A rover's top platform carries 150 kg, instruments included, between tyres whose inner faces are 955 mm apart. Its underside lies 50 mm above the tyres' tops; the wheels steer, and spring up by 50. From its centre (x across, y along, in mm) it rests on cross tubes 350 long at y ±600 and 910 long at ±165.5, with M8 screws at x ±100 and ±400.

It takes:
- Sprung scanner feet, M10, ±380/±588, adjustable by 2; 81 N each, threefold in shocks.
- Camera post, M8, ±55/19 and 99.
- Bin, M6, 20/-220 and -220/-220.
- Compass feet, M6, ±165/450.
- M4 pairs along x (centre, spacing): -120/-470, 200; 10/410, 120; 185/240, 110; 255/470, 60; 125/-200, 60; 280/648, 30.
- M25 fittings, 115/70, -230/0, -400/0.
- M50 glands, -130/80, 190/50.

Ten a year, outdoors.

The scanner's feet decide the thickness, because they stand 205 mm outside the ends of the short cross tubes. In a shock each presses with 243 N, or 50 N m. Spread over some 200 mm of width, that is 60 MPa in 5 mm sheet; in 3 mm it would be 166, close to yield.

I choose 5052 aluminium, which stands weather well and keeps the plate near 16 kg. At 920 x 1,340 mm it clears each tyre by 17 mm with the wheels straight, and reaches past the feet. Turned, the tyres swing in beneath it, but their tops stay outside its edge; even sprung right up, what comes under it is more than 10 mm below. The corners have a 50 mm radius.

With about forty holes of many sizes, laser cutting places them all in one set-up. The M8 frame holes are 10 mm, to forgive a welded chassis, and the feet's holes are 14 mm, which gives their M10 bolts the 2 mm of adjustment.

The part in CadQuery (millimetres):

```python
"""Deck."""

import cadquery as cq

WHEELBASE = 1200
CLEAR = {3: 3.4, 4: 4.5, 5: 5.5, 6: 6.6, 8: 9, 10: 11, 12: 12.5}
EDGE = 0.5
TUBE = 40
DECK_W = 920
DECK_L = 1340
DECK_T = 5
DECK_R = 50
BEAM_BOLT_X = 100
FLOOR_BEAM_Y = 158
HOUSE_Y = FLOOR_BEAM_Y + TUBE / 2
HOUSE_TUBE = 25
HOUSE_POST_Y = HOUSE_Y - HOUSE_TUBE / 2
HOUSE_BOLT_X = 400
SOCKET_HOLE = 25.4
DECK_UNITS = {"Satellite antenna": ((440, 190, 26), [(-120, -470)], 200),
              "Satellite receiver": ((170, 110, 80), [(10, 410)], 120),
              "Scanner supply": ((150, 110, 48), [(185, 240)], 110),
              "Radio stop receiver": ((90, 60, 28), [(255, 470)], 60),
              "Radio aerial": ((90, 90, 76), [(125, -200)], 60)}
ISOLATOR_AT = (115, 70)
CHARGE_AT, RESET_AT = (-230, 0), (-400, 0)
SOUNDER_AT = (280, 648)
SOUNDER_SCREWS = 30
DECK_GROMMETS = {"Right deck grommet": (-130, 80), "Left deck grommet": (190, 50)}
ENTRY = 50
BIN_AT = (-100, -180)
BIN_SCREWS = [(120, -40), (-120, -40)]
BAR_Y = 450
BAR_FOOT_X = 165
FOOT_X = 380
FOOT_Y = 588
POST_SETTING = 2  # each scanner foot's bolt can shift so far each way in its hole, to suit the scanner's welded frame
ROLL_Y = 33
DRUM_PLATE_T = 6
COLUMN = (60, 40)
COLUMN_Y = ROLL_Y + DRUM_PLATE_T + COLUMN[1] / 2
COLUMN_BOLTS = (110, 80)
SIDES = (1, -1)


def corners(w, h, x=0, y=0):
    return [(x + sx * w / 2, y + sy * h / 2) for sx in SIDES for sy in SIDES]


def pair(distance, x=0, y=0):
    return [(x + s * distance / 2, y) for s in SIDES]


def shifted(points, by):
    return [(x + by[0], y + by[1]) for x, y in points]


def unit_holes(units):
    return [h for _, places, distance in units.values() for at in places for h in pair(distance, *at)]


DECK_BOLTS = corners(2 * BEAM_BOLT_X, WHEELBASE) + corners(2 * HOUSE_BOLT_X, 2 * HOUSE_POST_Y)

result = (
    cq.Workplane("XY")
    .rect(DECK_W, DECK_L)
    .extrude(DECK_T)
    .edges("|Z")
    .fillet(DECK_R)
    .faces(">Z")
    .workplane(origin=(0, 0, 0))
    .pushPoints(DECK_BOLTS)
    .hole(CLEAR[8] + 1)
    .pushPoints(corners(2 * FOOT_X, 2 * FOOT_Y))
    .hole(10 + 2 * POST_SETTING)
    .pushPoints(corners(*COLUMN_BOLTS, 0, COLUMN_Y))
    .hole(CLEAR[8])
    .pushPoints(shifted(BIN_SCREWS, BIN_AT) + pair(2 * BAR_FOOT_X, 0, BAR_Y))
    .hole(CLEAR[6])
    .pushPoints(unit_holes(DECK_UNITS) + pair(SOUNDER_SCREWS, *SOUNDER_AT))
    .hole(CLEAR[4] + EDGE)
    .pushPoints([ISOLATOR_AT, CHARGE_AT, RESET_AT])
    .hole(SOCKET_HOLE)
    .pushPoints(list(DECK_GROMMETS.values()))
    .hole(ENTRY + 0.4)
)
```
